While a robot drills, this part presses on the aluminium workpiece round the drill and lets the chips out.

- Datum: front face of the foot plate that carries it, z toward the work.
- The plate is aluminium, 20 mm thick, with a 40 mm hole.
- The contact face lies at z = 30. It presses with 590 N and must not mark the work.
- The drill is 8 mm. At the end of the stroke its holder reaches z = 0 inside the part, and is 24 mm across there and 26 mm at z = −20.
- Chips leave downward. Air at 6 bar helps, through an M5 fitting with a 12 mm hexagon.
- At most 60 mm across in front of the plate.
- Thousands of contacts with bare workpieces, indoors. 50 a year.

The holder sets the inside. A 30 mm bore leaves 2 mm round its thickest part and runs on to z = 22. There it narrows to 18 mm, 5 mm clear all round the drill, so that the contact face stays broad: 52 mm outside and 18 mm inside, less chamfers of 0.8 mm, gives 1,690 mm², or 0.35 MPa at 590 N.

Stainless 303 turns freely and doesn't rust against the work. The back is a 40.08 mm spigot, pressed through the full 20 mm of the plate against the shoulder, so the pressing force closes the joint.

A 24 × 18 mm window in the underside lets the chips fall. A quarter turn from it a flat of 15 mm seats the air fitting. Behind its M5 thread only a 1.2 mm hole goes on into the bore, which makes a jet and limits the air used.

The model, in FreeCAD:

```python
"""Nose bush."""

import FreeCAD as App
import Part
from FreeCAD import Vector

LEAD = 0.8
PRESS = 0.04
SPOT = 2
TAP_DRILL = {3: 2.5, 4: 3.3, 5: 4.2, 6: 5, 8: 6.8, 10: 8.5, 12: 10.2, 16: 14, 20: 17.5}
FOOT_PLATE_Z, FOOT_PLATE_T, NOSE_END, NOSE_D = 445, 20, 495, 52
CHIP_WINDOW, NOSE_VENT_Z, JET_D = (24, 18, 4.5), 12, 1.2  # the window in the underside (-Y): width, height and corner radius; the height of its middle and of the air jet in the +X side; the jet's diameter


def rod(d, z0, z1, at=Vector(0, 0, 0), along=Vector(0, 0, 1)):
    return Part.makeCylinder(d / 2, z1 - z0, at + along * z0, along)


def drill(at, along, d, depth, tap=0, tap_depth=0):
    """A drilled hole with its point, and its thread at the major diameter."""
    tools = [rod(d, 0, depth, at, along), Part.makeCone(d / 2, 0, 0.3 * d, at + along * depth, along)]
    if tap:
        tools.append(rod(tap, 0, tap_depth, at, along))
    return tools[0].multiFuse(tools[1:]).removeSplitter()


def rounded_box(w, h, r, depth, z):
    """A box with rounded corners, running from the axis towards -Y."""
    box = Part.makeBox(w, depth, h, Vector(-w / 2, -depth, z - h / 2))
    return box.makeFillet(r, [e for e in box.Edges if e.BoundBox.YLength > depth / 2])


NOSE_SEAT, NOSE_L = 40, NOSE_END - FOOT_PLATE_Z - FOOT_PLATE_T
JET_SEAT, JET_SPOT = Vector(NOSE_D / 2 - SPOT, 0, NOSE_VENT_Z), 15

part = rod(NOSE_SEAT + 2 * PRESS, -FOOT_PLATE_T, 0).fuse(rod(NOSE_D, 0, NOSE_L)).removeSplitter()
part = part.cut(rod(30, -FOOT_PLATE_T, NOSE_L - 8)).cut(rod(18, NOSE_L - 8, NOSE_L))

# Lead chamfers, outside and in the bore, at both ends
ends = [
    e for e in part.Edges
    if min(abs(e.CenterOfMass.z + FOOT_PLATE_T), abs(e.CenterOfMass.z - NOSE_L)) < 1e-4
]
part = part.makeChamfer(LEAD, ends)

part = part.cut(rounded_box(*CHIP_WINDOW, NOSE_D, NOSE_VENT_Z))
part = part.cut(rod(JET_SPOT, 0, SPOT + 1, JET_SEAT, Vector(1, 0, 0)))
part = part.cut(drill(JET_SEAT, Vector(-1, 0, 0), TAP_DRILL[5], 6.5, tap=5, tap_depth=5))
part = part.cut(drill(JET_SEAT, Vector(-1, 0, 0), JET_D, 10))

result = part
Part.show(result)
```
